Block of a double load-holding valve, clamped between a subplate and, above, a directional valve. Millimetres from its centre, x/z, seen from below.

1. Height 40, width up to 50.
2. Both faces: M5 bolts at -21.5/±15.5 and 19/±16.25; ports up to 7.5 at P 0/10.4, T 0/-10.4, A -8.8/0, B 8.7/0. Above, a 4 mm pin hole at 11.5/16.25. Below, port seals 12.8 across, 1.78 high.
3. Along x: a sliding piston, 13.99 across, 12 long, travel ±3. Toward each end, a tight sleeve, 14.03 across from 12 to 18.5, then a 17.5 collar and oil windows from 21 to 26. Then an M20 x 1.5 plug from 26.5, its 26 mm flange at 40.5, its 17.8 neck carrying a 2 mm O-ring.
4. Upper A and B open beside the piston, lower ones at the windows. P and T pass through.
5. 315 bar, proof 473.
6. 20,000 yearly.
7. On the long side toward +z, a nameplate, 60 x 20 x 0.5, held at mid height by two grooved pins, 2 x 5, at x ±27.

P and T decide the process. A straight 6 mm hole at 10.4 would pass 0.4 mm from the piston's bore, so both arch round it with 4.1 mm of wall. Such passages have to be cored, hence a sand casting, in ductile iron with a yield of 320 N/mm2.

The bore's axis lies 2 mm above mid height. That leaves 4 mm of iron between the galleries beside the piston and the ducts that run under them from the lower ports to the windows.

One 14 H6 bore, honed through, guides the piston and grips both sleeves. Outward it steps up to 18.5, the M20 thread, a 21 mm sealing bore and a 28 mm spot face, so each end is machined from outside. The 21 mm bore squeezes the 2 mm O-ring to 1.6.

Recesses of 12.4 by 1.4 mm grip the port seals and let the subplate squeeze them by 21%. The parting runs through the bore's axis, with 1 degree of draft. One long side has a milled flat with two drilled holes.

CAD program (FreeCAD, mm):

```python
"""Body: +y is up; A1 and B1 are the upper ports A and B, A2 and B2 the lower ones."""

from math import cos, radians, sin, tan

import FreeCAD as App
import Part
from FreeCAD import Vector

LENGTH, END_WIDTH = 84, 35.5
MID_LENGTH, WIDTH = 65.5, 44
CORNER_R = 2
STACK = 40  # ISO 4401-03 sandwich height
DRAFT = 1  # both ways from the parting through the bore
POCKET_X, POCKET_W, POCKET_H, POCKET_R, POCKET_FILLET = 32.2, 9, 20, 1, 0.6
POCKET_DEPTH, POCKET_DRAFT = 1.5, 3
BOLTS = [(-21.5, 15.5), (19, 16.25), (19, -16.25), (-21.5, -15.5)]
PORTS = {"P": (0, 10.4), "A": (-8.8, 0), "T": (0, -10.4), "B": (8.7, 0)}
BOLT_D, PORT_D = 5.4, 7.5
PORT_DEPTH = 7
RECESS_D = 12.4
RECESS_DEPTH = 1.4
PIN_AT, PIN_D, PIN_DEPTH = (11.5, 16.25), 4, 4.5  # for the directional valve's locating pin
DRILL_POINT = 140
ARCH_Z, ARCH_H = 14.3, 6
ARCH_W, CORE_R = 7, 2
INNER_X, INNER_W, INNER_D, INNER_Y = 9.25, 5.5, 19, (3, 5.5)  # A1 and B1: middle, width, arcs and their centres
OUTER_X, OUTER_W, OUTER_D, OUTER_Y = 23, 6, 18, 3.5  # A2 and B2
OUTER_TAPER = 17  # each flank of an outer gallery runs straight on into its duct
DUCT_START, DUCT_H, DUCT_END_R, DUCT_BEND = 4.5, 5, 2.2, 3  # from A2 and B2 to the outer galleries
AXIS_Y = 2  # leaves room for the ducts
BORE_D, SHOULDER_X, SHOULDER_R = 14, 18.5, 1  # one honed bore takes the piston and both sleeves
THREAD_D, PITCH, THREAD_DEPTH = 20, 1.5, 16.5  # ISO 261 M20x1.5, tapped through into the gallery
GLAND_D, GLAND_DEPTH = 21, 2.8  # for the plug's O-ring
SPOT_D, SPOT_X = 28, 40.5
LEAD, LEAD_ANGLE = 0.5, 30  # lead-in for the sleeves and the O-rings
PLATE_T = 0.5
FLAT_W, STUD_PITCH, STUD_HOLE_DEPTH = 22, 54, 5.5
STUD_D = 2
SWELL = (STACK / 2 + AXIS_Y) * tan(radians(DRAFT))  # of the outline, at the parting
FLAT_Z = WIDTH / 2 - PLATE_T
DUCT_Y = PORT_DEPTH - STACK / 2
TAP_DRILL = THREAD_D - PITCH
LEAD_L = LEAD / tan(radians(LEAD_ANGLE))


def point_length(d):
    return d / 2 / tan(radians(DRILL_POINT / 2))


def drilled(d, depth, at, direction):
    """A blind hole with the drill's point, from a point along a direction."""
    hole = Part.makeCylinder(d / 2, depth, at, direction)
    return hole.fuse(Part.makeCone(d / 2, 0, point_length(d), at + direction * depth, direction))


def rounded(points, radii):
    """A closed wire through points, each corner rounded to its radius (0 leaves it sharp)."""
    corners = []
    for i, (p, r) in enumerate(zip(points, radii)):
        if r == 0:
            corners.append((p, None, p))
            continue
        back = (points[i - 1] - p).normalize()
        ahead = (points[(i + 1) % len(points)] - p).normalize()
        half = back.getAngle(ahead) / 2
        middle = p + (back + ahead).normalize() * (r / sin(half) - r)
        corners.append((p + back * (r / tan(half)), middle, p + ahead * (r / tan(half))))
    edges = []
    for i, (start, middle, end) in enumerate(corners):
        if middle is not None:
            edges.append(Part.Arc(start, middle, end).toShape())
        edges.append(Part.LineSegment(end, corners[(i + 1) % len(corners)][0]).toShape())
    return Part.Wire(edges)


def outline(y):
    """The casting's drafted outline at a height."""
    grow = SWELL - abs(y - AXIS_Y) * tan(radians(DRAFT))
    x1, z1 = LENGTH / 2 + grow, END_WIDTH / 2 + grow
    x2, z2 = MID_LENGTH / 2 + grow, WIDTH / 2 + grow
    points = [(x1, -z1), (x1, z1), (x2, z1), (x2, z2), (-x2, z2), (-x2, z1),
              (-x1, z1), (-x1, -z1), (-x2, -z1), (-x2, -z2), (x2, -z2), (x2, -z1)]
    radii = [CORNER_R + grow, CORNER_R + grow, CORNER_R - grow] * 4
    return rounded([Vector(x, y, z) for x, z in points], radii)


def pocket_outline(y):
    """The pocket's drafted outline at a height."""
    grow = -(y + STACK / 2) * tan(radians(POCKET_DRAFT))
    w, h = POCKET_W / 2 + grow, POCKET_H / 2 + grow
    points = [Vector(POCKET_X + x, y, z) for x, z in [(w, -h), (w, h), (-w, h), (-w, -h)]]
    return rounded(points, [POCKET_R + grow] * 4)


def cast_block(stock=0):
    """The outside of the casting, with stock on both faces."""
    skin = STACK / 2 + stock
    lower = Part.makeLoft([outline(AXIS_Y), outline(-skin)], True, True)
    upper = Part.makeLoft([outline(AXIS_Y), outline(skin)], True, True)
    # for the foundry's mark
    floor = POCKET_DEPTH - STACK / 2
    pocket = Part.makeLoft([pocket_outline(-skin), pocket_outline(floor)], True, True)
    pocket = pocket.makeFillet(POCKET_FILLET, [e for e in pocket.Edges if abs(e.CenterOfMass.y - floor) < 0.001])
    return lower.fuse(upper).removeSplitter().cut(pocket)


def rounded_core(wire, x, width):
    """A profile on the YZ plane, thickened to both sides of a plane at x, with its rims rounded."""
    core = Part.Face(wire).extrude(Vector(width, 0, 0))
    core.translate(Vector(x - width / 2, 0, 0))
    return core.makeFillet(CORE_R, [e for e in core.Edges if e.BoundBox.XLength < width / 2])


def cored_arch():
    """Passage P; T is its mirror image."""
    port_z = PORTS["P"][1]
    r = ARCH_H / 2
    end = Vector(0, -DUCT_Y, port_z)
    path = Part.Circle(Vector(0, DUCT_Y, port_z), Vector(0, 0, ARCH_Z), end)
    out = (end - path.Center).normalize()
    right = [end + out * r, end + Vector(0, out.z, -out.y) * r, end - out * r]
    left = [Vector(0, -p.y, p.z) for p in right]
    arch = Part.Wire([
        Part.Arc(right[0], right[1], right[2]).toShape(),
        Part.Arc(right[2], Vector(0, 0, ARCH_Z - r), left[2]).toShape(),
        Part.Arc(left[2], left[1], left[0]).toShape(),
        Part.Arc(left[0], Vector(0, 0, ARCH_Z + r), right[0]).toShape(),
    ])
    return rounded_core(arch, 0, ARCH_W)


def inner_gallery():
    """Gallery B1."""
    front, back = INNER_Y
    r = INNER_D / 2
    gallery = Part.Wire([
        Part.Arc(Vector(0, front, -r), Vector(0, front - r, 0), Vector(0, front, r)).toShape(),
        Part.LineSegment(Vector(0, front, r), Vector(0, back, r)).toShape(),
        Part.Arc(Vector(0, back, r), Vector(0, back + r, 0), Vector(0, back, -r)).toShape(),
        Part.LineSegment(Vector(0, back, -r), Vector(0, front, -r)).toShape(),
    ])
    return rounded_core(gallery, INNER_X, INNER_W)


def outer_gallery():
    """Gallery B2: a pear that narrows and bends into the duct from its port, with no crotch for a crack to start at."""
    r, taper = OUTER_D / 2, radians(OUTER_TAPER)
    near, far = OUTER_X - OUTER_W / 2, OUTER_X + OUTER_W / 2
    floor, roof = DUCT_Y - DUCT_H / 2, DUCT_Y + DUCT_H / 2
    tip = Vector(0, OUTER_Y - r / sin(taper), 0)
    low, high = [Vector(0, OUTER_Y - r * sin(taper), way * r * cos(taper)) for way in (-1, 1)]
    pear = Part.Wire([
        Part.LineSegment(tip, low).toShape(),
        Part.Arc(low, Vector(0, OUTER_Y + r, 0), high).toShape(),
        Part.LineSegment(high, tip).toShape(),
    ])
    points = [(DUCT_START, floor), (far, floor), (far, STACK / 2), (near, STACK / 2), (near, roof), (DUCT_START, roof)]
    elbow = rounded([Vector(x, y, -OUTER_D) for x, y in points],
                    [DUCT_END_R, DUCT_BEND + DUCT_H, 0, 0, DUCT_BEND, DUCT_END_R])
    core = Part.Face(pear).extrude(Vector(LENGTH / 2, 0, 0))
    core = core.common(Part.Face(elbow).extrude(Vector(0, 0, 2 * OUTER_D)))
    # all but the straight edges along X and Z
    return core.makeFillet(CORE_R, [e for e in core.Edges if e.BoundBox.YLength > 0.01])


def cored_galleries():
    """Those of B, and their mirror images for A."""
    cores = [inner_gallery(), outer_gallery()]
    return cores + [core.mirror(Vector(0, 0, 0), Vector(1, 0, 0)) for core in cores]


body = cast_block()
arch = cored_arch()
body = body.cut([arch, arch.mirror(Vector(0, 0, 0), Vector(0, 0, 1)), *cored_galleries()])

steps = [(SHOULDER_X - LEAD_L, BORE_D), (SHOULDER_X, BORE_D + 2 * LEAD), (SHOULDER_X, TAP_DRILL),
         (SPOT_X - THREAD_DEPTH, TAP_DRILL), (SPOT_X - THREAD_DEPTH, THREAD_D),
         (SPOT_X - GLAND_DEPTH, THREAD_D), (SPOT_X - GLAND_DEPTH, GLAND_D), (SPOT_X - LEAD_L, GLAND_D),
         (SPOT_X, GLAND_D + 2 * LEAD), (SPOT_X, SPOT_D), (LENGTH / 2 + 1, SPOT_D), (LENGTH / 2 + 1, 0)]
steps = steps[::-1] + [(-x, d) for x, d in steps]
bore = rounded([Vector(x, AXIS_Y + d / 2, 0) for x, d in steps],
               [SHOULDER_R if (abs(x), d) == (SHOULDER_X, TAP_DRILL) else 0 for x, d in steps])
body = body.cut(Part.Face(bore).revolve(Vector(0, AXIS_Y, 0), Vector(1, 0, 0), 360))

# from the subplate's face
inward = Vector(0, 1, 0)
body = body.cut([Part.makeCylinder(BOLT_D / 2, STACK, Vector(x, -STACK / 2, z), inward) for x, z in BOLTS])
for x, z in PORTS.values():
    at = Vector(x, -STACK / 2, z)
    body = body.cut(Part.makeCylinder(RECESS_D / 2, RECESS_DEPTH, at, inward))
    body = body.cut(drilled(PORT_D, PORT_DEPTH, at, inward))

# from the valve's face
inward = Vector(0, -1, 0)
for x, z in PORTS.values():
    body = body.cut(drilled(PORT_D, PORT_DEPTH, Vector(x, STACK / 2, z), inward))
body = body.cut(drilled(PIN_D, PIN_DEPTH, Vector(PIN_AT[0], STACK / 2, PIN_AT[1]), inward))

# nameplate's flat
body = body.cut(Part.makeBox(LENGTH, FLAT_W, WIDTH, Vector(-LENGTH / 2, -FLAT_W / 2, FLAT_Z)))
for x in (-STUD_PITCH / 2, STUD_PITCH / 2):
    body = body.cut(drilled(STUD_D, STUD_HOLE_DEPTH, Vector(x, 0, FLAT_Z), Vector(0, 0, -1)))

result = body.removeSplitter()
Part.show(result)
```
